This rod turns a nut's rotation into the lift of a valve's closing disc. Heights are from its lower tip, valve shut; it then rises 16 mm.

- Closing disc: a 10 mm socket, 7.5 mm deep, with the tip on its floor. Two 2 mm pins cross it 4.2 mm up, 4 mm either side of the axis, and lift the disc. As little twist as possible may reach the disc.
- Guide: 12 mm bore from 24.5 to 45 mm. A fixed 4 mm pin crosses it at 37.5 mm. It must stop rotation, end the lift at 16 mm, and stop the rod 1 mm past shut when the drive is out of the valve.
- Nut: Tr10x2 left-hand from 64.5 to 76.5 mm, with a 12.5 mm bore below. Above, the wheel leaves an 11 mm well up to 94 mm.

Thrust is 510 N, at worst 2.6 kN either way with 2.3 N m. Greased, in air, up to 150 °C. Quantity: 400 a year.

In shutting, twist reaches the disc only through friction at the tip, so the tip is small: a 3.5 mm pad. At 510 N and a friction of 0.12 it passes 0.07 N m. In lifting, the pins rub instead, 4 mm off the axis, and pass about 0.05 N m for each 100 N of pull. The price is pressure, 2.6 kN ÷ 9.6 mm² = 270 MPa, which is why the rod is aged 17-4PH and not a soft stainless.

Above the pad, a groove 2.4 mm wide on a 5.7 mm core takes the two lifting pins with 0.2 mm to spare each way. The core carries the worst push at about 100 MPa.

The 11.9 mm shank slides in the guide. Its closed slot, 4.1 mm wide and 21 mm long, does all three of the pin's jobs. The length is 16 mm of lift, 1 mm of overtravel and the pin's own 4 mm.

A relief 7.3 mm across and 4 mm long lets the threading tool run out. At 76.5 mm long, the rod tops out at 92.5 mm, 1.5 mm short of the well's end.

It is turned, threaded, then slotted on the mill.

The part in CadQuery (millimetres):

```python
"""Stem."""

import math
import cadquery as cq

EDGE = 0.5  # chamfer on rims and mouths
FIT = 0.1  # play in the disc's socket, and in the guide before its bore is anodised, taken off the rod
STROKE = 16
FOOT_D = 10
FOOT_L = 8.5
PAD_D, PAD_H = 3.5, 0.5  # pushes the poppet shut
SWIVEL_H = 4.2
WAIST_D, WAIST_W = 5.7, 2.4  # groove for the two lifting pins
STEM_D, STEM_PLAIN, STEM_L = 12, 44.5, 76.5
THREAD_D, PITCH, CREST_GAP, THREAD_ANGLE = 10, 2, 0.25, 30  # Tr10x2 left-hand, ISO 2904
THREAD_ROOT = 0.65  # width of the root in stem and nut alike, for 0.1 of backlash
STEM_ROOT_D = THREAD_D - PITCH - 2 * CREST_GAP
RELIEF_D, RELIEF_L = 7.3, 4
PIN_D = 4
PIN_H = 37.5
SLOT_W, OVERTRAVEL = 4.1, 1  # the slot's ends stop the stem when open, and past shut while the drive is out of the valve
SLOT_L, SLOT_H = STROKE + OVERTRAVEL + PIN_D, PIN_H + (OVERTRAVEL - STROKE) / 2


def thread_groove(root_d, way, top, length):
    """Turns of the trapezoidal groove, which opens outward (1) or inward (-1), from top down."""
    depth = PITCH / 2 + 2 * CREST_GAP
    flank = (root_d / 2, THREAD_ROOT / 2), (root_d / 2 + way * depth, THREAD_ROOT / 2 + depth * math.tan(math.radians(THREAD_ANGLE / 2)))
    helix = cq.Wire.makeHelix(PITCH, PITCH, root_d / 2, lefthand=True)
    turn = (
        cq.Workplane("XZ")
        .polyline([(r, side * z) for side in (1, -1) for r, z in flank[::side]])
        .close()
        .sweep(cq.Workplane(obj=helix), isFrenet=True)
        .val()
    )
    return cq.Workplane().newObject(
        [turn.moved(cq.Location((0, 0, top - k * PITCH))) for k in range(round(length / PITCH) + 2)]
    )


foot_r = (FOOT_D - FIT) / 2
stem_r = (STEM_D - FIT) / 2

stem = (
    cq.Workplane("XZ")
    .polyline([
        (0, 0),
        (PAD_D / 2, 0),
        (PAD_D / 2, PAD_H),
        (foot_r - EDGE, PAD_H),
        (foot_r, PAD_H + EDGE),
        (foot_r, SWIVEL_H - WAIST_W / 2),
        (WAIST_D / 2, SWIVEL_H - WAIST_W / 2),
        (WAIST_D / 2, SWIVEL_H + WAIST_W / 2),
        (foot_r, SWIVEL_H + WAIST_W / 2),
        (foot_r, FOOT_L),
        (stem_r - EDGE, FOOT_L),
        (stem_r, FOOT_L + EDGE),
        (stem_r, STEM_PLAIN - EDGE),
        (stem_r - EDGE, STEM_PLAIN),
        (RELIEF_D / 2, STEM_PLAIN),
        (RELIEF_D / 2, STEM_PLAIN + RELIEF_L),
        (THREAD_D / 2, STEM_PLAIN + RELIEF_L),
        (THREAD_D / 2, STEM_L - PITCH / 2),
        (THREAD_D / 2 - PITCH / 2, STEM_L),
        (0, STEM_L),
    ])
    .close()
    .revolve(360, (0, 0, 0), (0, 1, 0))
    .cut(thread_groove(STEM_ROOT_D, 1, STEM_L, STEM_L - STEM_PLAIN - RELIEF_L), tol=1e-4)
)

slot = (
    cq.Workplane("XZ")
    .center(0, SLOT_H)
    .slot2D(SLOT_L, SLOT_W, 90)
    .extrude(STEM_D, both=True)
)

result = stem.cut(slot)
```
